A spur pinion is keyed on the end of a motor shaft and must stay pressed against the shaft's shoulder. Please design the piece that retains it.

The shaft is 35 mm in diameter, with an M12 thread in its end. Seen from that end, the pinion has a recess 52 mm across and 30 mm deep. Its annular floor surrounds the 35 mm bore and lies 3 mm beyond the end of the shaft. An M12 × 30 cap screw, with a head 18 mm across and 12 mm high, pulls everything together.

Spur teeth give no thrust, so a clamping force of 10 kN is ample. The key carries the torque. The assembly turns at up to 3,000 rpm in gear grease, and nothing may stand out of the recess. Four motors on each of 30 robots have one: 120 a year.

The piece must bridge the open bore and press on the pinion, not on the shaft. The 3 mm gap to the shaft's end allows that with a plain flat disc.

Its diameter is 50 mm, which leaves 1 mm all round in the recess and a bearing band about 7 mm wide on the floor. The hole is 13.5 mm for the M12 screw.

Thickness follows from bending across the middle. Half the clamping force acts on a lever of about 8.6 mm, and the section is (50 − 13.5) × 6² / 6 = 219 mm³. That gives 5,000 × 8.6 / 219 = 196 MPa, which S355 carries at 6 mm. The screw must not be tightened to its own full strength, as that would bend the disc.

Disc and screw head take 18 of the 30 mm depth. I laser-cut it, tumble off the burrs so that it lies flat, and blacken it.

The part in OpenSCAD (millimetres):

```openscad
// Pinion washer.

$fn = 96;

WASHER_D = 50;
CLEARANCE_12 = 13.5;  // M12 clearance hole
WASHER_T = 6;

eps = 0.01;

module pinion_washer() {
    difference() {
        cylinder(h = WASHER_T, d = WASHER_D);
        translate([0, 0, -eps])
            cylinder(h = WASHER_T + 2 * eps, d = CLEARANCE_12);
    }
}

pinion_washer();
```
